In a pool robot the pump's motor hangs in a dry plastic tower, and its shaft drives an impeller in the water above. The cap closes the tower, carries the motor and keeps it cool.

From the tower's flat top, on the motor's axis:
- Tower: bore 62.9 mm, outside about 87 mm; six posts for 3.5 mm screws on a 104 mm circle, level with the top.
- Motor: 57 mm across, 60 mm long, face at +1.9 mm; pilot 18 x 2 mm, four M4 on a 38 mm circle; shaft 8 mm. Its screws come through the cap from the water side, each with a bonded sealing washer, 9 mm across, under its head.
- The impeller's hub starts at +23 mm. Above it is a duct whose mouth, 79 mm wide, lies at +26 mm. Water reaches it from all sides across the cap, at up to 16 m³/h.
- Filters stand 58 mm from the axis on two sides.

The motor gives off 19 W and may run 20 K above the water. Depth 2 m, chlorinated or lightly salted water. Quantity: 12,000 yearly.

Heat decides the material. Through 3 mm of plastic over the motor's face, 19 W would need 19 × 0.003 / (0.25 × 0.00255) ≈ 90 K. In aluminium that step is under 1 K, and the pump's own stream washes the outside. So the cap is die-cast A380, and the motor is bedded on it in heat paste.

The plate is 3 mm thick and 94 mm across, with six ears for the screws. It leaves 21 mm under the duct: π × 79 × 21 = 5,200 mm², more than the opening of a 76 mm duct, so it doesn't throttle the flow.

A spigot of 62.7 mm centres the cap in the tower. Round it a groove, 3.5 mm wide and 1.9 mm deep, takes a 71 x 2.5 mm O-ring and squeezes it by 24 %.

The middle boss ends 18 mm above the motor's face, 3 mm under the impeller. It holds two 8 x 22 x 7 lip seals against a shoulder. Their seat and the motor's register are bored in one set-up, so that the shaft runs true in the lips. Powder coat protects the rest; the bare mouth of the seat needs a salt-water test.

The part in FreeCAD (millimetres):

```python
"""Pump cap."""

import math

import FreeCAD as App
import Part
from FreeCAD import Vector

UP = Vector(0, 0, 1)
DOWN = Vector(0, 0, -1)
MEDIUM_CLEAR = 4.2
MEDIUM_BOSS = 8
M4_CLEAR = 4.5
MOTOR_PILOT_D = 18
MOTOR_PCD = 38
SEAL_D = 22
SEAL_BOSS_D = 28
SEAL_BOSS_H = 18
SEAL_SHOULDER = 2.5
SEAL_LEAD = 1.2
PILOT_BORE = MOTOR_PILOT_D + 0.1
TOWER_TOP = 165
TOWER_BORE = 63
CAP_D = 94
CAP_T = 3
CAP_SCREW_R = 52
CAP_SCREWS = 6
CAP_RING_D, CAP_CORD, CAP_GROOVE_W, CAP_GROOVE_H = 71, 2.5, 3.5, 1.9
PUMP_FACE_Z = TOWER_TOP + CAP_GROOVE_H


def peg(at, way, d, length, draft=0):
    """A round boss that starts d across and narrows by its draft."""
    if draft:
        return Part.makeCone(d / 2, d / 2 - length * math.tan(math.radians(draft)), length, Vector(*at), way)
    return Part.makeCylinder(d / 2, length, Vector(*at), way)


def rounded_rectangle(length, width, radius, z):
    """A wire centred on the z axis."""
    x, y = length / 2 - radius, width / 2 - radius
    corners = []
    for cx, cy, start in ((x, y, 0), (-x, y, 90), (-x, -y, 180), (x, -y, 270)):
        angles = [math.radians(start + turn) for turn in (0, 45, 90)]
        corners.append([Vector(cx + radius * math.cos(a), cy + radius * math.sin(a), z) for a in angles])
    edges = []
    for k, corner in enumerate(corners):
        edges.append(Part.Arc(*corner).toShape())
        edges.append(Part.LineSegment(corner[2], corners[(k + 1) % 4][0]).toShape())
    return Part.Wire(edges)


def drafted(length, width, radius, height, angle):
    """A rounded rectangle drawn out upwards; it narrows by its draft."""
    inset = height * math.tan(math.radians(angle))
    foot = rounded_rectangle(length, width, radius, 0)
    head = rounded_rectangle(length - 2 * inset, width - 2 * inset, radius - inset, height)
    return Part.makeLoft([foot, head], True, True)


def polar(radius, count, start=0):
    angles = [math.radians(start + 360 * k / count) for k in range(count)]
    return [(radius * math.cos(a), radius * math.sin(a)) for a in angles]


MOTOR_SCREWS = polar(MOTOR_PCD / 2, 4, 45)


def seal_bore(at, way):
    """The seat of two shaft seals, 22 H8 and without draft, with its lead-in. They stop on a shoulder, whose bore centres the motor."""
    return [
        peg(at, way, SEAL_D, SEAL_BOSS_H - SEAL_SHOULDER),
        peg(at, way, SEAL_D + 2 * SEAL_LEAD * math.tan(math.radians(30)), SEAL_LEAD, 30),
        peg(at, way, PILOT_BORE, SEAL_BOSS_H),
    ]


def make_pump_cap():
    """Of aluminium, and washed by the pump's own stream: it cools the motor, which is bedded on it in heat paste. The tower's flat top lies at z = 165."""
    face, top, boss = PUMP_FACE_Z, PUMP_FACE_Z + CAP_T, PUMP_FACE_Z + SEAL_BOSS_H
    groove, spigot, lean = (CAP_RING_D + CAP_CORD) / 2, TOWER_BORE / 2 - 0.15, 0.15
    inner, outer, neck = groove - CAP_GROOVE_W / 2, groove + CAP_GROOVE_W / 2, SEAL_BOSS_D / 2
    section = [
        (0, face), (spigot - 2.1, face), (spigot - 1.7, TOWER_TOP - 2.5), (spigot - 0.5, TOWER_TOP - 2.5),
        (spigot, TOWER_TOP), (inner - lean, TOWER_TOP), (inner + lean, face),
        (outer - lean, face), (outer + lean, TOWER_TOP), (outer + 2.2, TOWER_TOP), (outer + 2.5, face),
        (CAP_D / 2, face), (CAP_D / 2 - lean, top), (neck, top), (neck - 0.4, boss), (0, boss), (0, face),
    ]
    profile = Part.Face(Part.makePolygon([Vector(x, 0, z) for x, z in section]))
    part = profile.revolve(Vector(0, 0, 0), UP, 360)
    root = [e for e in part.Edges
            if isinstance(e.Curve, Part.Circle)
            and abs(e.Curve.Center.z - top) < 0.01 and abs(e.Curve.Radius - neck) < 0.01]
    part = part.makeFillet(0.5, root)

    bosses, holes = [], []
    for x, y in polar(CAP_SCREW_R - 4, CAP_SCREWS):
        ear = drafted(MEDIUM_BOSS + 10, MEDIUM_BOSS + 2, 2, CAP_T, 1.5)
        ear.rotate(Vector(0, 0, 0), UP, math.degrees(math.atan2(y, x)))
        ear.translate(Vector(x, y, face))
        bosses.append(ear)
    for x, y in polar(CAP_SCREW_R, CAP_SCREWS):
        bosses.append(peg((x, y, face), DOWN, MEDIUM_BOSS + 0.4, CAP_GROOVE_H, 4))
        holes.append(peg((x, y, top), DOWN, MEDIUM_CLEAR + 0.5, top - TOWER_TOP, 4))
    holes += seal_bore((0, 0, boss), DOWN)
    for x, y in MOTOR_SCREWS:
        holes.append(peg((x, y, top), DOWN, M4_CLEAR + 0.4, CAP_T, 5))

    part = part.multiFuse(bosses).removeSplitter()
    for hole in holes:
        part = part.cut(hole)
    return part


result = make_pump_cap()
Part.show(result)
```
